One layer of the stator core in a small servo motor.

- Rotor inside: 20.3 mm across, ten poles, up to 6000 rpm.
- Housing outside: bore 36 mm, shrunk on hot; the fit must hold when the motor is warm.
- The core is 26 mm long and gives 0.32 N m rated, 1.12 N m peak.
- Twelve coils, one on each tooth, 194 turns of 0.17 mm wire, machine wound. The slots are lined with 0.2 mm paper.
- A 1.5 mm dowel in the housing, at the top, reaches in to radius 17.2 mm and sets the core's angle. The core slides on along the shaft.
- 1.48 million a year.

Ten poles at 6000 rpm give 500 Hz, so the sheet is thin, 0.35 mm M270-35A, to limit eddy losses. At this number it is stamped in a progressive die.

The bore is 21 mm, which leaves a 0.35 mm air gap. Slot mouths are 1.6 mm wide, too tight for quick winding in a closed ring. So the yoke is cut behind each slot and hangs together by a 0.45 mm bridge at the rim. Eleven bridges act as hinges and one place is left open: the core unrolls straight, is wound and rolls shut. A 1.5 mm slot under each bridge, 1.1 mm long between its round ends, spreads the 30° bend to about 11 % strain.

Teeth are 2.6 mm wide. The yoke carries half a tooth's flux; at a hinge it keeps 0.45 + 0.82 = 1.27 mm of steel, about half a tooth. At the open place the shear cut runs right out to the rim: rolled shut, the joint has 1.67 mm of steel. A 0.4 mm notch in place of the bridge would leave 0.82 mm, 0.48 mm short of half a tooth, and the yoke would saturate there.

The outside is 36.06 mm for the shrink fit. A notch 1.6 mm wide and 1 mm deep in the rim slides over the dowel.

The model, in CadQuery:

```python
"""F40 stator sheet."""

from math import cos, pi, radians, sin
import cadquery as cq

TEETH = 12
STATOR_SHEET = 0.35
SHEAR, HINGE, HINGE_HOLE = 0.01, 0.45, 0.4  # a cut without scrap; the bridge at the stator's rim, and the width of the slot that the cut ends in
HINGE_LENGTH = 1.5  # of that slot, along the rim, with its round ends: the bridge bends mostly over the 1.1 between them
SEAM_ANGLE = 285
DOWEL_PLAY = 0.1


class Frame:
    """The sizes of one motor's stator sheet."""

    def __init__(self, stator, bore, tooth, shoe, yoke, opening, dowel, notch):
        self.stator, self.bore, self.opening = stator, bore, opening
        self.tooth, self.shoe, self.yoke = tooth, shoe, yoke
        self.dowel, self.notch = dowel, notch
        # The stator over its bore, for a housing heated to 160 C; aluminium outgrows steel by 0.0000116 a degree, so the fit holds to about 160 C
        self.shrink_fit = round(stator / 600, 2)


F40 = Frame(stator=36, bore=21, tooth=2.6, shoe=11.5, yoke=15.8, opening=1.6, dowel=(1.5, 4), notch=1)


def prism(points):
    """The outline through points (x, y), as thick as the sheet."""
    return cq.Workplane("XY").polyline(points).close().extrude(STATOR_SHEET)


def turned(point, degrees):
    a = radians(degrees)
    return point[0] * cos(a) - point[1] * sin(a), point[0] * sin(a) + point[1] * cos(a)


def half_slot(m, y):
    """Half of the slot that lies along +x, from y on the back of the shoe, by the tooth's flank and the yoke, to the middle."""
    def across(r, y):
        return (r - y * sin(pi / TEETH)) / cos(pi / TEETH), y

    flank = [turned((r, -m.tooth / 2), 180 / TEETH) for r in (m.shoe, m.yoke)]
    return [across(m.shoe, y), *flank, across(m.yoke, 0)]


def both_sides(half):
    """An outline from its half above the x axis."""
    return [(x, -y) for x, y in half if y] + half[::-1]


def open_slot(m):
    return both_sides([(m.bore / 2 - 1, m.opening / 2), *half_slot(m, m.opening / 2)])


def slot_angles():
    return [360 / TEETH * (k + 0.5) for k in range(TEETH)]


def hinge_r(m):
    return (m.stator + m.shrink_fit) / 2 - HINGE - HINGE_HOLE / 2


def stator_cut(m):
    """From and to which radius the yoke is sheared: from each winding slot into its hinge's slot."""
    return m.yoke / cos(pi / TEETH) - 0.1, hinge_r(m) - HINGE_HOLE / 2 + 0.02


def seam_outline(m):
    """In place of one hinge the shear cut goes on out through the rim: there the chain opens, and rolled shut it has the yoke's full depth."""
    r, half = hinge_r(m) - HINGE_HOLE / 2, SHEAR / 2
    return [turned(p, SEAM_ANGLE) for p in both_sides([(r, half), (r + 1.5, half)])]


def notch_outline(m):
    """In the rim, behind the top tooth: a groove along the whole core, which slides onto the housing's dowel."""
    half, rim = (m.dowel[0] + DOWEL_PLAY) / 2, m.stator / 2
    return [(-half, rim - m.notch), (half, rim - m.notch), (half, rim + 0.6), (-half, rim + 0.6)]


def make_stator_sheet(m):
    """A chain of twelve teeth. The core is opened out straight, so that the nozzle has room round each tooth; wound, it is rolled shut again."""
    start, end = stator_cut(m)
    pitch = 360 / TEETH
    sheet = (
        cq.Workplane("XY")
        .circle((m.stator + m.shrink_fit) / 2)
        .circle(m.bore / 2)
        .extrude(STATOR_SHEET)
    )
    for angle in slot_angles():
        sheet = sheet.cut(prism([turned(p, angle) for p in open_slot(m)]))
    sheet = (
        sheet
        .polarArray(start, slot_angles()[0], 360, TEETH)
        .rect(end - start, SHEAR, centered=(False, True))
        .cutThruAll()
        .polarArray(hinge_r(m), SEAM_ANGLE + pitch, 360 - 2 * pitch, TEETH - 1)
        .slot2D(HINGE_LENGTH, HINGE_HOLE, 90)
        .cutThruAll()
    )
    notch = prism(notch_outline(m)).edges("|Z and <Y").fillet(0.2)
    return sheet.cut(prism(seam_outline(m))).cut(notch)


result = make_stator_sheet(F40)
```
